On top of a multicopter's hub is a round opening through which its structural plates, 176 mm across, go in. This part closes it. Measure from the hub's axis, with z = 0 on the opening's ledge, in mm.

- The ledge runs from radius 88.5 to 92, in a recess of radius 92.
- The hub's outer surface is flat at z = 4 out to radius 81, then curves down to z = 2.5 at the recess. The lid must continue it.
- In the middle a separate ring passes through, radius 54.3. It stands on the structure and is screwed to it. Its flange lies on the lid at z = 4, out to radius 64, and is glued there.
- Two satellite antennas, 18 x 18, lie below at radius 64 with their tops at z = −1. They must receive through the lid.
- Rotor wash and sun, up to 45 °C.
- Five a year.

The antennas rule out metal, and five a year rules out a mould, so I print it flat in PA12 and paint it.

The ring's flange is glued to the lid all round, and the ring is screwed down, so the lid needs no screws of its own. Its hole has a radius of 54.5, which is 0.2 mm clear of the ring, and its rim stops 0.2 mm short of the recess.

The skin is 1.8 mm thick. Outside radius 85 it is left solid down to z = 0, so that it lands on the ledge. Six ribs, 1.4 mm wide, join this rim to the hole's edge and stiffen the thin part. They end level with the ledge, so nothing hangs lower than z = 0 and the antennas keep their 1 mm of air.

The model, in build123d:

```python
"""Hub lid. Closes the opening by which the hub plates go in. The opening's ledge is at z = 333 here"""

from functools import cache
from build123d import *

ON_BASE = (Align.CENTER, Align.CENTER, Align.MIN)
SEAM = 0.1
RIB_T = 1.4
HUB_BOTTOM, HUB_TOP, HUB_R, HUB_FLAT_R, HUB_BLEND, HUB_WALL = 288, 337, 113, 81, 36, 1.8
LID_R, LID_Z, LID_LEDGE = 92, 333, 3.5
HATCH_R = 52
ARMS = range(6)
ARM_Z = 300
ARM_RISE = 7.5
ARM_ROOT_D = 37
STUB_L = 146


def bearing(k):
    return Rot(0, 0, -120 - 60 * k)


ARM_LINE = Pos(0, 0, ARM_Z) * Rot(0, -ARM_RISE, 0)
ALONG_X = Rot(0, 90, 0)


def arm(k):
    return bearing(k) * ARM_LINE


@cache
def hub(depth):
    """The hub with its six blended arm roots, inside its skin by depth."""
    middle, half = (HUB_TOP + HUB_BOTTOM) / 2, (HUB_TOP - HUB_BOTTOM) / 2 - depth
    with BuildPart() as part:
        with BuildSketch(Plane.YZ):
            with BuildLine():
                rim = EllipticalCenterArc((HUB_FLAT_R, middle), HUB_R - HUB_FLAT_R - depth, half, start_angle=-90, arc_size=180)
                Polyline(rim @ 1, (0, middle + half), (0, middle - half), rim @ 0)
            make_face()
        revolve(axis=Axis.Z)
        with Locations(*(arm(k) * Pos(HUB_FLAT_R, 0, 0) * ALONG_X for k in ARMS)):
            Cylinder(ARM_ROOT_D / 2 - depth, STUB_L - HUB_FLAT_R + depth, align=ON_BASE)
        fillet(part.edges().filter_by(GeomType.BSPLINE), HUB_BLEND + depth)
    return part.part


with BuildPart() as part:
    with Locations((0, 0, LID_Z)):
        Cylinder(LID_R - 2 * SEAM, 10, align=ON_BASE)
        Cylinder(LID_R - 2 * LID_LEDGE, HUB_TOP - HUB_WALL - LID_Z, align=ON_BASE, mode=Mode.SUBTRACT)
        with PolarLocations(0, len(ARMS), 15):  # ribs
            Box(LID_R - LID_LEDGE, RIB_T, 3, align=(Align.MIN, Align.CENTER, Align.MIN))
        Hole(HATCH_R + 2.5, 10)
    add(hub(0), mode=Mode.INTERSECT)

result = part.part
```
